This slider body carries a hinged, toothed rack along a 1.7 mm lead screw, 17 mm between stop faces 23.35 mm apart; 500,000 are needed a year. From the screw's axis, a 0.98 mm guide rod lies 2.45 mm right at the same height, the rack's 0.98 mm pivot pin 1.4 mm right and 2.3 mm up, with a head 1.3 mm wide and 0.2 mm thick that may not stand out, and the mounting floor 2.6 mm down. The rack is 3.45 mm long and stays 1.25 mm above the axis, except left of the screw, where it reaches down to 0.1 mm. A lug on it, 1 mm left of the axis and 2.9 mm up, reaches 0.4 mm further forward, and rests on the body until the screw is in. A spring, 1.65 mm across and 1.4 mm long, sits on the pin, pushes the rack forward with 0.7 N, and rests one leg at 45°, 0.83 mm from the pin's axis. It presses the teeth on the screw's upper left with 0.65 N, and pushes reach 4 N. On overload the rack must lift by 3.5° to leave the thread, and be stopped at 6°.

Acetal slides well on greased steel, and one moulding can hold all these seats. The body is 6.1 mm long, and a 0.25 mm toe at the front meets the near stop, which gives the 17 mm.

Two end walls, 1.65 and 0.9 mm thick, stand 3.55 mm apart and take the rack with 0.1 mm of play. The rod's bore is reamed to 1.0 mm, and guides at both ends of the body. Each wall forks round the screw with a slot 1.75 mm wide, open to the left. The rack's spring pulls the lower jaw up against the screw, so the play lies above.

The pivot sits in reamed keyholes of 1.0 mm, open at the top by 0.5 mm; the spring seats the pin on the two lips, which are thickened. A recess 0.35 mm deep hides its head. Between the walls a rib carries a nest for the coil, a 45° ramp for its leg, and a post that it pushes from.

The part in OpenSCAD (millimetres):

```openscad
// Carriage.

$fn = 96;
eps = 0.01;

ROD_X = 2.45;
ROD_BORE = 1.0;
SCREW_D = 1.7;
LEAD_IN = 0.1;
SLIDER_LENGTH = 6.1;
NEAR_CHEEK = 1.65;
FAR_CHEEK = 0.9;
LUG_T = 0.75;
SOLE = -2.3;
FLOOR_T = 0.9;
CHEEK_TOP = 2.8;
FLOOR = SOLE + FLOOR_T;
SADDLE_LEFT = -0.9;
CHEEK_LEFT = -1.35;
SOLE_RIGHT = 3.7;
CHEEK_RIGHT = 3.2;
SCREW_SLOT = SCREW_D + 0.05;
SLOT_MOUTH = 0.3;
SLOT_LEAD_IN = 0.15;
SLOT_END = [0.1, 0.02];  // the play lies above and behind the screw: the rack's spring holds the lower jaw against it
TOE = 0.25;
TOE_LEFT = 2.4;
SOLE_ROUND = 0.2;
LEDGE = 0.2;
BOSS_END = 2.5;
BOSS_TOP = 1.05;
RIB_LEFT = 1.0;
RIB_RIGHT = 1.85;
NEAR_LUGS = [
    [[CHEEK_LEFT, CHEEK_TOP], [0.8, CHEEK_TOP], [0.55, 3.6, 0.4], [-0.3, 4.2, 0.3], [CHEEK_LEFT, 4.2, 0.15]],
    [[2.0, CHEEK_TOP], [CHEEK_RIGHT, CHEEK_TOP], [3.05, 3.3, 0.15], [2.15, 3.3, 0.15]]
];
FAR_LUGS = [
    [[CHEEK_LEFT, CHEEK_TOP], [0.45, CHEEK_TOP], [0.25, 3.25, 0.15], [-1.5, 3.25, 0.15]],
    [[1.8, CHEEK_TOP], [CHEEK_RIGHT, CHEEK_TOP], [2.85, 3.6, 0.3], [1.8, 3.6, 0.3]]
];
PIVOT = [1.4, 2.3];
// reamed; the spring seats the pin against the two lips of the mouth
KEYHOLE = 1.0;
KEYHOLE_MOUTH = 0.5;
LIP_W = 0.4;
LIP_H = 0.15;
HEAD_RECESS = 1.4;
HEAD_RECESS_DEPTH = 0.35;
EDGE_R = 0.15;
SPRING_WIRE = 0.25;
SPRING_R = 0.7;
SPRING_START = 225;
NEST_FROM = 2.75;
NEST_TO = 3.6;
NEST_R = SPRING_R + SPRING_WIRE / 2 + 0.03;  // the coil lies here until the pin is in
POST_FROM = 4.0;
POST_T = 0.4;
POST_TOP = 1.75;

function polar(r, angle) = r * [cos(angle), sin(angle)];
function unit(v) = v / norm(v);
function xy(c) = [c[0], c[1]];

// The arc of radius r that rounds the corner b between a and c.
function corner_arc(a, b, c, r) =
    let (u = unit(a - b), v = unit(c - b),
         half = acos(u * v) / 2,
         centre = b + unit(u + v) * r / sin(half),
         start = atan2(u[0], -u[1]),
         steps = 16)
    [for (i = [0:steps]) centre + polar(r, start + (180 - 2 * half) * i / steps)];

// The carriage's leaning right side, above the sole's ledge.
function side_x(z) =
    let (foot = SOLE_RIGHT - LEDGE)
    foot + (CHEEK_RIGHT - foot) * (z - FLOOR) / (CHEEK_TOP - FLOOR);

seat = polar(SPRING_R + SPRING_WIRE / 2, SPRING_START);
function ramp_z(x) = PIVOT[1] + seat[1] - (x - PIVOT[0] - seat[0]) / tan(SPRING_START);

// An x-z profile, extruded from y = start to y = end.
module across(start, end) {
    translate([0, end, 0])
        rotate([90, 0, 0])
            linear_extrude(height = end - start)
                children();
}

// A face from corners [x, y] or [x, y, radius], counter-clockwise.
module rounded(corners) {
    n = len(corners);
    polygon([
        for (i = [0:n - 1])
            let (b = corners[i])
            each len(b) == 3
                ? corner_arc(xy(corners[(i + n - 1) % n]), xy(b), xy(corners[(i + 1) % n]), b[2])
                : [b]
    ]);
}

module screw_slot() {
    hull()
        for (x = [SLOT_END[0] - SCREW_D, SLOT_END[0]])
            translate([x, SLOT_END[1]])
                circle(d = SCREW_SLOT);
}

// An end wall of the carriage: it forks round the screw, and has a keyhole for the pivot pin.
module cheek_outline() {
    top = SLOT_END[1] + SCREW_SLOT / 2;
    difference() {
        polygon([
            [SADDLE_LEFT, FLOOR - eps], [side_x(FLOOR - eps), FLOOR - eps],
            [CHEEK_RIGHT, CHEEK_TOP], [CHEEK_LEFT, CHEEK_TOP],
            [CHEEK_LEFT, top + SLOT_MOUTH], [SADDLE_LEFT, top]
        ]);
        screw_slot();
        translate(PIVOT) {
            circle(d = KEYHOLE);
            translate([-KEYHOLE_MOUTH / 2, 0])
                square([KEYHOLE_MOUTH, KEYHOLE]);
        }
    }
}

// Lugs, with their feet sunk into the cheek.
module lug_outlines(lugs) {
    for (lug = lugs) {
        rounded(lug);
        translate([lug[0][0], CHEEK_TOP - eps])
            square([lug[1][0] - lug[0][0], eps]);
    }
}

module lips() {
    for (side = [-1, 1])
        translate([PIVOT[0] + side * (KEYHOLE_MOUTH + LIP_W) / 2 - LIP_W / 2, CHEEK_TOP - eps])
            square([LIP_W, LIP_H + eps]);
}

// A round post whose lower edge is rounded too.
module sole_corner() {
    rotate_extrude()
        polygon([
            [0, 0],
            for (i = [0:24]) [SOLE_ROUND - EDGE_R, EDGE_R] + polar(EDGE_R, -90 + 90 * i / 24),
            [SOLE_ROUND, FLOOR_T],
            [0, FLOOR_T]
        ]);
}

module sole() {
    translate([0, 0, SOLE])
        intersection() {
            hull()
                for (x = [SADDLE_LEFT, SOLE_RIGHT - SOLE_ROUND], y = [SOLE_ROUND - TOE, SLIDER_LENGTH])
                    translate([x, y, 0])
                        sole_corner();
            translate([0, 0, -eps])
                linear_extrude(height = FLOOR_T + 2 * eps)
                    polygon([
                        [SADDLE_LEFT, 0], [TOE_LEFT, 0], [TOE_LEFT, -TOE], [SOLE_RIGHT, -TOE],
                        [SOLE_RIGHT, SLIDER_LENGTH], [SADDLE_LEFT, SLIDER_LENGTH]
                    ]);
        }
}

module rib(start, end, left, right) {
    across(start, end)
        polygon([[RIB_LEFT, FLOOR - eps], [RIB_RIGHT, FLOOR - eps], [RIB_RIGHT, right], [RIB_LEFT, left]]);
}

module body() {
    // sole, and its toe, which meets the near wall
    sole();

    across(0, NEAR_CHEEK) cheek_outline();
    across(SLIDER_LENGTH - FAR_CHEEK, SLIDER_LENGTH) cheek_outline();

    across(0, LUG_T) lug_outlines(NEAR_LUGS);
    across(SLIDER_LENGTH - FAR_CHEEK, SLIDER_LENGTH) lug_outlines(FAR_LUGS);

    // the keyholes' lips, thickened
    across(LUG_T, NEAR_CHEEK) lips();
    across(SLIDER_LENGTH - FAR_CHEEK, SLIDER_LENGTH) lips();

    // rod boss, whose top stops the rack
    across(0, BOSS_END)
        polygon([
            [RIB_LEFT, FLOOR - eps], [side_x(FLOOR - eps), FLOOR - eps],
            [side_x(BOSS_TOP), BOSS_TOP], [RIB_LEFT, BOSS_TOP]
        ]);

    // rib, with the nest for the spring's coil, the ramp for its fixed leg, and the post that it pushes from
    rib(BOSS_END - eps, NEST_FROM + eps, BOSS_TOP, BOSS_TOP);
    difference() {
        union() {
            rib(NEST_FROM, NEST_TO, POST_TOP, POST_TOP);
            rib(NEST_TO - eps, POST_FROM + eps, ramp_z(RIB_LEFT), ramp_z(RIB_RIGHT));
        }
        across(NEST_FROM - eps, POST_FROM + 2 * eps)
            translate(PIVOT)
                circle(NEST_R);
    }
    rib(POST_FROM, POST_FROM + POST_T, POST_TOP, POST_TOP);
    rib(POST_FROM + POST_T - eps, SLIDER_LENGTH, BOSS_TOP, BOSS_TOP);
}

difference() {
    body();

    // the rod's bore, the recess for the pin's head, and the lead-ins for rod and screw
    translate([ROD_X, -eps, 0])
        rotate([-90, 0, 0]) {
            cylinder(h = SLIDER_LENGTH + 2 * eps, d = ROD_BORE);
            cylinder(h = LEAD_IN + 2 * eps, r1 = ROD_BORE / 2 + LEAD_IN + eps, r2 = ROD_BORE / 2 - eps);
        }
    across(-eps, HEAD_RECESS_DEPTH)
        translate(PIVOT)
            circle(d = HEAD_RECESS);
    translate([0, SLOT_LEAD_IN + eps, 0])
        rotate([90, 0, 0])
            hull()
                for (x = [SLOT_END[0] - SCREW_D, SLOT_END[0]])
                    translate([x, SLOT_END[1], 0])
                        cylinder(h = SLOT_LEAD_IN + 2 * eps,
                                 r1 = SCREW_SLOT / 2 - eps,
                                 r2 = SCREW_SLOT / 2 + SLOT_LEAD_IN + eps);
}
```
